Four of these hang a plastic spray tank from the hub of a drone.

- Below: the tank's flat top, HDPE, 2.5 mm thick. The joint must be tight and must not pierce the wall.
- Above: an aluminium plate, 2 mm thick, 25 mm over the tank's top, with a 5 mm hole on the lug's axis. An M4 x 10 button-head screw is driven from the plate's upper side.
- Load: up to 700 N of pull on one of them in a 20 g landing with a full tank.
- The screw must stay tight for years although the tank is plastic, and bear repeated removal for cleaning.
- Crop chemicals, sun, up to 40 °C.
- 480 a year.

Only HDPE welds to HDPE, so the lug is turned from HDPE rod. Being round, it can be spin-welded without a hole in the tank. The 30 mm flange gives 707 mm² of weld, which 700 N loads to 1 MPa. A cone leads from the flange to a 16 mm stem, and the whole is 25 mm high to meet the plate.

The tank's wall is the weak spot. Taken as a flat plate held 45 mm from the lug's axis, it bends round the flange at 0.70 x 700 N / (2.5 mm)² = 78 MPa, and HDPE yields at about 25 MPa. At that thickness the joint would not bear the 20 g landing. The tank's designer is therefore asked to thicken the whole top inwards to 6 mm, which brings the stress down to 0.70 x 700 N / (6 mm)² = 14 MPa and adds about 0.2 kg. Lugs are welded only to a top of that thickness. Its outer face stays where it is, so the lug remains 25 mm high.

A thread cut in HDPE would creep and wear. The top has a 5.6 mm hole, 10 mm deep, for a knurled M4 brass insert 9 mm long. A recess 7.5 mm wide and 0.8 mm deep sinks the insert's head flush.

That head is wider than the plate's 5 mm hole. The screw therefore clamps brass against aluminium, and the plastic carries only the tank's weight. Round the hole the stem has 176 mm² left, at 4 MPa.

CAD program (CadQuery, mm):

```python
"""Tank lug."""

import cadquery as cq

LEAD_IN = 0.5
ARM_Z = 360
PLATE_T, PLATE_GAP = 2, 38
HUB_FLOOR = ARM_Z - PLATE_GAP / 2
HUB_BOTTOM = HUB_FLOOR - PLATE_T
TANK_TOP = 314
WELD_T, LUG_FLANGE, LUG_D, LUG_H = 3, 30, 16, HUB_BOTTOM - TANK_TOP  # the flange is spin-welded to the tank
INSERT_D = 5.6
INSERT_HOLE = 10
INSERT_HEAD_T = 0.8
INSERT_SEAT = 7.5


def turned(*profile):
    """Revolves a profile of (diameter, z) about z; it is closed along the axis."""
    points = [(0, profile[0][1]), *[(d / 2, z) for d, z in profile], (0, profile[-1][1])]
    return cq.Workplane("XZ").polyline(points).close().revolve(360, (0, 0, 0), (0, 1, 0))


LUG_PROFILE = [(LUG_FLANGE, 0), (LUG_FLANGE, WELD_T), (LUG_D, 2 * WELD_T), (LUG_D, LUG_H - LEAD_IN), (LUG_D - 2 * LEAD_IN, LUG_H)]

lug = (
    turned(*LUG_PROFILE)
    .faces(">Z")
    .workplane()
    .cboreHole(INSERT_D, INSERT_SEAT, INSERT_HEAD_T, depth=INSERT_HOLE)
)

result = lug
```
